- Job: the foot of a workbench's left end. It ties the front and rear legs together and carries one end of a storage trough.
- Datum: x inwards from the legs' outer faces, y back from the bench's front, z up from the floor.
- Legs: both stand on the floor from x = 0 to 90, at y = 0 to 100 and y = 535 to 685. Their grain is upright and their edges are eased 4 mm.
- Resting on it at z = 90: the trough's floor boards, from x = -27 inwards, y = 90 to 545; and a bearer strip, x = -55 to -28, y = 145 to 535.
- The bench top is 720 deep, and the foot should support all of that depth.
- Room outwards: to x = -85, the face of the beam above.
- Loads: up to 400 N down from the trough, and a 200 N front-to-back push 820 above the floor.
- The outer face is on show. Floors may be damp.
- 60 a year.

The rail lies on the floor, so the trough's 400 N only squeezes it, and pine is strong enough. It is 90 mm high to meet the boards, and 720 mm long like the top.

The push is the harder load, because it tries to fold the legs over. I house both legs 10 mm deep in the inner face. The rear leg gets a shoulder on each side. The front one has a shoulder only behind it, so its screws must help. The housings are 0.1 and 0.2 mm wider than the legs. With 55 mm left outside them, the rail is 65 mm wide and reaches the bearer's outer edge.

It is sawn from planed stock, and the housings are routed right through its height. There is no glue, as the grains cross. The screws come through the legs and are drilled at assembly, so no heads show outside. The long edges are eased 4 mm, and oil slows the damp from the floor. The outer face also has two blind mortises, 45 x 14 mm and 20 mm deep.

The part in OpenSCAD (millimetres):

```openscad
// Left rail. Here x = 0 is its outer face, which is x = -55 in the brief; y and z are the brief's.

$fn = 96;
EPS = 0.01;

DEPTH = 720;
HEIGHT = 820;
PLANK_T = 45;
UNDER = HEIGHT - PLANK_T;
LAP = 10;  // each leg is housed in its beam, rail and trough wall, whose shoulders take the racking
LAP_FIT = 0.2;
FRONT_LEG = [90, 100, UNDER];
REAR_LEG = [90, 150, UNDER];
REAR_LEG_Y = 535;
RAIL = [55 + LAP, DEPTH, 90];
MORTISE = [20, 45, 14];
MORTISE_Y = [200, DEPTH - 200];
MORTISE_Z = 38;
MORTISE_R = 3.5;  // round corners
EASE = 4;
LAP_SPANS = [  // start and width along y
    [-EPS, FRONT_LEG[1] + LAP_FIT / 2 + EPS],
    [REAR_LEG_Y - LAP_FIT / 2, REAR_LEG[1] + LAP_FIT]
];

module rounded_rect(size, r, center = false) {
    offset(r = r)
        offset(delta = -r)
            square(size, center = center);
}

// A planed length with one corner at the origin and its long edges eased.
module rail() {
    translate([0, RAIL[1], 0])
        rotate([90, 0, 0])
            linear_extrude(height = RAIL[1])
                rounded_rect([RAIL[0], RAIL[2]], EASE);
}

module housings() {
    for (span = LAP_SPANS)
        translate([RAIL[0] - LAP, span[0], -EPS])
            cube([LAP + EPS, span[1], RAIL[2] + 2 * EPS]);
}

module mortises() {
    for (y = MORTISE_Y)
        translate([-EPS, y, MORTISE_Z])
            rotate([90, 0, 90])
                linear_extrude(height = MORTISE[0] + EPS)
                    rounded_rect([MORTISE[1], MORTISE[2]], MORTISE_R, center = true);
}

difference() {
    rail();
    housings();
    mortises();
}
```
